Change gears outside a dividing head drive a helical gear inside it through this shaft. Datum: the outer end of its bearing sleeve; inward is positive.

- Sleeve: iron, bore 22 mm, from 0 to 170. Oil enters through a 3 mm hole at 93.
- Helical gear: bore 16 mm, from 170 to 205, with a 5 × 5 × 12 mm key and a 1 mm circlip. It pushes along the shaft both ways.
- Outside: change gears, bore 18 mm, with a 6 × 6 × 25 mm key. One gear 12 to 20 mm wide is used with one 19 mm spacer; with no gear, two such spacers are fitted. A 4 mm washer and an M14 nut, 12.8 mm high, follow.

Torque is up to 9 Nm at under 100 rpm. The smallest gear has 25 teeth of module 1.5 and may sit in the outer position. The yearly number is 600.

A 9 Nm torque on the smallest gear, 18.75 mm in radius, means about 510 N of tooth force. With the gear outermost, the 18 mm seat bends by about 30 MPa at its keyseat, so plain C45 is enough, turned between chuck and tailstock and blackened.

The journal is 21.94 mm and fills the 170 mm sleeve. A groove 140 mm long and 1 mm deep spreads oil from the single inlet. Outside the sleeve a 30 mm collar, 3 mm thick, takes thrust one way and backs the change gears. The helical gear, held by its circlip against the step to 16 mm, takes the other. That leaves 0.25 mm of end play at the collar and 0.1 mm at the 1 mm circlip in its 1.1 mm slot, 0.35 mm in all.

The 18 mm seat is 30 mm long. Two spacers overhang it, so the nut clamps them before it reaches the end of its thread. The M14 thread shows about 2 mm past the nut.

The part in build123d (millimetres):

```python
"""Input shaft. Inward is +z; the brief's datum, the outer end of the sleeve, is at z = -198."""

from dataclasses import dataclass
from math import radians, tan
from build123d import *

SLIP = 0.02
INPUT_PLAY = 0.25
BUSHED = 0.06  # play in the pressed input sleeve, whose bore closes a little
EDGE = 0.5
KEY_W = 5
KEY_SUNK = 3
SHORT_KEY = 12
LONG_KEY = 25
CLIPS = {16: (15.2, 1, 1.1), 25: (23.9, 1.2, 1.3)}  # DIN 471: groove, thickness, slot
SPUR_BORE = 16
HELICAL_W = 14
ARM_IN = -30
QUILL_END = -198
INPUT_D = 22
CHANGE_D = 18
SPACER_L = 19
INPUT_COLLAR, CHANGE_L = 3, 30  # a change gear 12 to 20 wide takes the place of one of the two spacers
ARM_OILER_Y = -105
OIL_GROOVE = (140, 5, 1)
LOW = (Align.CENTER, Align.CENTER, Align.MIN)
CUT = Mode.SUBTRACT
ALONG_X = Rot(0, 90, 0)


def steps(start, *lands, edge=EDGE, bore=False):
    """A turned line of (diameter, z). A land is (d, end) or, tapered, (d, d at its end, end); outer corners are chamfered."""
    way, line = (-1 if bore else 1), []
    for k, (*d, end) in enumerate(lands):
        a, b = d[0], d[-1]
        rise = way * (a - lands[k - 1][-2]) if k else 99
        fall = way * (b - lands[k + 1][0]) if k + 1 < len(lands) else 99
        c0, c1, slope = min(edge, rise / 4), min(edge, fall / 4), (b - a) / (end - start)
        line += [(a - 2 * way * c0, start), (a + slope * c0, start + c0)] if c0 > 0.1 else [(a, start)] * (abs(rise) > 1e-6)
        line += [(b - slope * c1, end - c1), (b - 2 * way * c1, end)] if c1 > 0.1 else [(b, end)]
        start = end
    return line


def half(line, blends=()):
    """The half section through points (diameter, z); blends are (number of the point, radius)."""
    with BuildSketch(Plane.XZ) as section:
        with BuildLine():
            Polyline([(d / 2, z) for d, z in line], close=True)
        make_face()
        for k, radius in blends:
            fillet(section.vertices().sort_by_distance((line[k][0] / 2, line[k][1], 0))[0], radius)
    return section.sketch


@dataclass
class Turned:
    """A round blank. Grooves are (d, from, to); outside threads are (d, pitch, from, to)."""
    outside: list
    inside: list = ()
    grooves: list = ()
    threads: list = ()

    def section(self):
        inside = self.inside or [(0, self.outside[0][1]), (0, self.outside[-1][1])]
        face = half(self.outside + inside[::-1])
        for d, a, b in self.grooves:
            face -= half([(d, a), (d + 12, a), (d + 12, b), (d, b)])
        return face


def key_place(d, z, sunk=KEY_SUNK):
    return Pos(d / 2 - sunk, 0, z) * ALONG_X


def keyseat(d, z, length=SHORT_KEY, width=KEY_W, sunk=KEY_SUNK):
    with BuildPart() as seat:
        with BuildSketch(key_place(d, z, sunk)):
            SlotOverall(length, width)
        extrude(amount=sunk)
    return seat.part


def clip_groove(d, z, way=1):
    return (CLIPS[d][0], *sorted((z, z + way * CLIPS[d][2])))


QUILL_IN = ARM_IN + 2
CHANGE_SEAT = QUILL_END - INPUT_PLAY - INPUT_COLLAR
INPUT_KEY_Z = -3
CHANGE_KEY_Z = CHANGE_SEAT - CHANGE_L / 2
SPACER_END = CHANGE_SEAT - 2 * SPACER_L
INPUT_END = SPACER_END - 19
INPUT_SHAFT = Turned(
    steps(INPUT_END, (14, CHANGE_SEAT - CHANGE_L), (CHANGE_D - SLIP, CHANGE_SEAT), (30, QUILL_END - INPUT_PLAY), (INPUT_D - BUSHED, QUILL_IN),
          (SPUR_BORE - SLIP, HELICAL_W / 2 + 3)),
    grooves=[(11, CHANGE_SEAT - CHANGE_L - 4, CHANGE_SEAT - CHANGE_L), clip_groove(SPUR_BORE, HELICAL_W / 2)],
    threads=[(14, 2, INPUT_END, CHANGE_SEAT - CHANGE_L - 4)])

with BuildPart() as shaft:
    revolve(INPUT_SHAFT.section())
    add(keyseat(INPUT_D, ARM_OILER_Y, *OIL_GROOVE), mode=CUT)
    add([keyseat(SPUR_BORE, INPUT_KEY_Z), keyseat(CHANGE_D, CHANGE_KEY_Z, LONG_KEY, 6, 3.5)], mode=CUT)  # keyed shaft 18 for change gears
    with Locations((0, 0, INPUT_END)):
        Cone(2.5, 0, 2.5 / tan(radians(30)), align=LOW, mode=CUT)  # centre hole

result = shaft.part
```
